- In a wafer dryer, the bowl hangs in a welded cradle: its back is screwed to a bulkhead, and its front plate needs support at the lower edge. This part gives that support and ties the cradle's two sides together.
- The sides are 5 mm plates in 304, with 390 mm between their inner faces.
- Four M6 × 25 countersunk screws come through the 6 mm front plate, 110 mm apart, symmetrical about the middle and 215 mm below the bowl's axis.
- Welding changes the lengths of bowl and cradle. The gap from front plate to this part is 5 mm nominal and may be 1 to 9 mm; spacers fill it.
- Room: the bowl's drain trough reaches 187 mm below the axis, and the start button's contact block, behind the front plate, 198 mm.
- Load: half of bowl and door, estimated at 30 × 9.81 / 2 = 147 N, with vibration.
- Water may drip on it.
- Yearly need: 40.

The gap decides the depth. The M6 × 25 screw passes 6 mm of plate and 1 to 9 mm of spacer, so 10 to 18 mm of it enters the bar. A 20 mm square bar tapped right through takes every case: the thread holds over at least 10 mm, and the longest screw does not come out at the back.

The same section is ample as a beam. With 147 N at the middle of the 390 mm span and free ends, the moment is 14,300 N mm and the stress about 11 MPa. Its upper face lies 205 mm below the axis, 18 mm clear of the trough and 7 mm clear of the contact block.

I saw it from 304 bar and weld it between the 304 sides. The four holes are made only afterwards, spotted through the front plate with the bowl in place. Drilled beforehand, they would be off by whatever the welds had pulled. The cradle is then passivated.

The part in CadQuery (millimetres):

```python
"""Front bar. Its holes are spotted through the front plate, with the bowl screwed to the bulkhead.
The origin is the middle of its front face, 215 mm below the bowl's axis; y points up, and z to the front plate."""

import cadquery as cq

CRADLE_W = 390
FRONT_BAR = 20
FACE_SCREW_PITCH = 110

result = (
    cq.Workplane("XY")
    .box(CRADLE_W, FRONT_BAR, FRONT_BAR, centered=(True, True, False))
    .translate((0, 0, -FRONT_BAR))
    .faces(">Z")
    .workplane(origin=(0, 0, 0))
    .rarray(FACE_SCREW_PITCH, 1, 4, 1)
    .hole(6)
)
```
